A cable chain feeds the lift carriage of a wafer robot. It hangs in a U from an upright strip inside the housing, and its fixed leg must not swing into the carriage, which passes at 300 mm/s. Please design a guide for that leg.

Measure from the strip's inner face, its middle line and the underside of the base:
- Strip: 40 mm wide, with M3 threads 16.3 mm behind the middle, at heights 110 and 215.
- Chain: 25.2 mm wide and 16 mm deep, centred on the middle line, 13 mm off the face. It hangs from pins at 251. With the carriage down, it is straight to about 90 and then curves forward.
- Carriage: beside the chain it comes within 28.8 mm of the face. Behind the chain, its screw heads come within 14 mm of the middle line, but it stays 8.8 mm off the face.

The only load is the chain leaning over. Volume is 200 a year, for ISO class 3 air.

Room is what decides here. The chain's inner side lies 25.6 mm off the strip and the carriage passes at 28.8, so wall and both gaps must share 3.2 mm. Sheet of 1.2 mm leaves 0.8 mm to the chain and 1.2 mm to the carriage. In stainless steel it stays stiff at that thickness and needs no coating that the chain could rub off.

The strip already forms one side of the trough. Two folds make the rest: a foot on the strip, a back wall and a side wall. The back wall stands 2 mm behind the chain and 2.8 mm clear of the screw heads. The side wall reaches forward 8 mm past the middle line, level with the chain's front. The front stays open, because the chain curves out that way.

The guide runs from 73 to 228 mm high, so its lower end lies below the point where the lowered chain starts to bend. It is laser-cut, folded and passivated.

CAD program (CadQuery, mm):

```python
"""Loop guide."""

import cadquery as cq

CLEAR = {2.5: 2.9, 3: 3.4, 4: 4.5, 5: 5.5, 6: 6.6, 8: 9}
COVER_T = 1.2
STRIP_W = 40
TROUGH_ZS, TROUGH_W, TROUGH_BACK, TROUGH_FRONT, TROUGH_HOLES = (73, 228), 27.6, 10, -8, ((16.3, 110), (16.3, 215))


def make_loop_guide():
    """Folded trough on the right strip; it keeps the cable chain's fixed leg off the carriage"""
    t, back = COVER_T, TROUGH_BACK + COVER_T
    guide = (
        cq.Workplane("XY", origin=(0, 0, TROUGH_ZS[0]))
        .polyline([
            (0, STRIP_W / 2 + 2),
            (-t, STRIP_W / 2 + 2),
            (-t, back),
            (-TROUGH_W, back),
            (-TROUGH_W, TROUGH_FRONT),
            (t - TROUGH_W, TROUGH_FRONT),
            (t - TROUGH_W, TROUGH_BACK),
            (0, TROUGH_BACK),
        ])
        .close()
        .extrude(TROUGH_ZS[1] - TROUGH_ZS[0])
    )
    mid_z = sum(TROUGH_ZS) / 2
    for folds, radius in (
        (((-t, back), (t - TROUGH_W, TROUGH_BACK)), t),
        (((-TROUGH_W, back), (0, TROUGH_BACK)), 2 * t),
    ):
        first, second = [cq.selectors.NearestToPointSelector((x, y, mid_z)) for x, y in folds]
        guide = guide.edges(first + second).fillet(radius)
    holes = cq.Workplane("YZ").pushPoints(TROUGH_HOLES).circle(CLEAR[3] / 2).extrude(-t)
    return guide.cut(holes)


result = make_loop_guide()
```
